Each of a drone's four folding arms must click into place, open and folded, and this part is what clicks. The arm's hub is a plastic cylinder of 5.4 mm radius with two notches 0.5 mm deep, whose flanks rise at 50 degrees. It tapers upward by 1 degree, so that beside this part its radius is 5.3 mm and the notches are 0.4 mm deep, and it has 0.1 mm of play on its pivot. The arm should stay put against 16 N mm from its motor and its own weight, and let go by hand at about 100 N mm. Beside the hub the body has two ribs, 19 mm apart between their inner faces and 1.2 mm thick. Each has a slot 1.5 mm wide and 2.9 mm high, whose far side is 7.2 mm from the hub's axis. The slots are open below until the lower half of the body closes them. Between the ribs there is free room above the slots' level. The hub is pushed on along its axis from below, past this part, with a notch towards it that is open at the top. The yearly need is 400,000.

At 400,000 a year I want one moulding that is both spring and catch. Acetal springs well and slides on the hub without grease.

The part is a beam across the two ribs, 1.3 mm thick. It is 2.8 mm high at the ends, to suit the slots, and 6.4 mm in the middle, where it bends most. That gives about 19 N/mm. When free, the nose would reach 0.3 mm past the notch's bottom. After play it is lifted 0.2 mm in the notch, for 3.9 N, and 0.6 mm on the hub, for 11.6 N. On a 50 degree flank at 5.3 mm radius, with friction, this breaks out at about 100 N mm, as the flanges leave the leaf free to bend. Strain in the middle is then 1.1%.

Two small flanges on the back sit just inside the ribs and keep the nose centred. Each has a gap of 0.1 mm at its root, of which the ribs' draft takes up to 0.03 mm. At 0.6 mm of lift the leaf's ends turn by 6 degrees and splay the flanges by 0.04 mm at their roots and 0.13 mm at their tips. Straight flanges would wedge between the ribs, and the arm would break out harder than 100 N mm. So the flanges taper, and their tips stand 0.15 mm further in. That leaves each at least 0.03 mm clear at the root and 0.09 mm at the tip. A ramp under the nose lets the arriving hub push it aside. The gate is at one end, so the melt runs along the beam.

CAD program (build123d, mm):

```python
"""Detent leaf. It lies in the slots of two ribs, face at x = 0, with its two flanges between them; it is highest where it is bent most, and takes 19 N a millimetre.

Drawn free. With the pivot's play taken up and the hub's draft, the notch lifts it by 0.2 (3.9 N) and the hub by 0.6 (11.6 N, 1.1% strain).
The arm leaves its seat at 35 N mm and breaks out at 100, against 7 from the motor's torque and 9 from its own weight."""

import math
from build123d import *

RIB = 1.2
PLAY = 0.1
DETENT_DEPTH, DETENT_PRELOAD, DETENT_RAMP, DETENT_TIP = 0.5, 0.3, 50, 0.4
LEAF_T, LEAF_H, LEAF_MIDDLE, LEAF_SPAN, LEAF_GAP, LEAF_FLANGE = 1.3, 2.8, 6.4, 19, 0.5, 1.2      # heights at its ends and in the middle


def chain(turns):
    """A closed wire from turns (start, middle, end), joined by straight lines."""
    edges = []
    for (start, middle, end), following in zip(turns, turns[1:] + turns[:1]):
        if middle is not None:
            edges.append(Edge.make_three_point_arc(start, middle, end))
        edges.append(Edge.make_line(end, following[0]))
    return Wire(edges)


def corners(points, inset=0.0):
    """A polygon of corners (x, y, radius), with its sides moved in by inset."""
    spots = [Vector(p[0], p[1]) for p in points]
    hand = math.copysign(1, sum(a.cross(b).Z for a, b in zip(spots, spots[1:] + spots[:1])))
    turns = []
    for k, here in enumerate(spots):
        a, b = (here - spots[k - 1]).normalized(), (spots[(k + 1) % len(spots)] - here).normalized()
        tip = here + Vector(-a.Y - b.Y, a.X + b.X) * (hand * inset / (1 + a.dot(b)))
        if len(points[k]) < 3 or not points[k][2]:
            turns.append((tip, None, tip))
            continue
        angle = math.atan2(a.cross(b).Z, a.dot(b)) * hand
        radius = max(points[k][2] - math.copysign(1, angle) * inset, 0.3)
        back = radius * math.tan(abs(angle) / 2)
        turns.append((tip - a * back, tip + (b - a).normalized() * (radius / math.cos(angle / 2) - radius), tip + b * back))
    return chain(turns)


def detent_nose(preload=0.0):
    """The outline of a notch, from the leaf's face; with preload, that of the free leaf's nose."""
    height, tip = LEAF_GAP + DETENT_DEPTH + preload, DETENT_TIP / 2
    foot = tip + height / math.tan(math.radians(DETENT_RAMP))
    return [(0, -foot, 0), (height, -tip, 0.3), (height, tip, 0.3), (0, foot, 0)]


reach, nose = LEAF_SPAN / 2, detent_nose(DETENT_PRELOAD)
side = [(reach + RIB, 0), (reach + RIB, LEAF_H), (reach - 0.6, LEAF_H), (1.5, LEAF_MIDDLE)]
tip = nose[1][0]
with BuildPart() as leaf:
    with BuildSketch(Plane.YZ):
        Polygon(*side, *((-y, z) for y, z in reversed(side)), align=None)
    extrude(amount=-LEAF_T)
    with BuildSketch(Plane.XY):
        add(Face(corners(nose)))
        # The flanges taper behind the leaf, whose ends splay them as it bends
        root, back = LEAF_FLANGE / 2, -LEAF_T - 0.9
        with GridLocations(0, LEAF_SPAN - LEAF_FLANGE - 2 * PLAY, 1, 2):
            Polygon((0, -root), (0, root), (-LEAF_T, root), (back, root - 0.15), (back, 0.15 - root), (-LEAF_T, -root), align=None)
    extrude(amount=LEAF_H)
    # The hub pushes the nose aside by this ramp as the arm goes onto its post
    with BuildSketch(Plane.XZ):
        Polygon((tip - 0.7, -0.1), (tip + 0.1, -0.1), (tip + 0.1, 1.1), align=None)
    extrude(amount=2, both=True, mode=Mode.SUBTRACT)

result = leaf.part
```
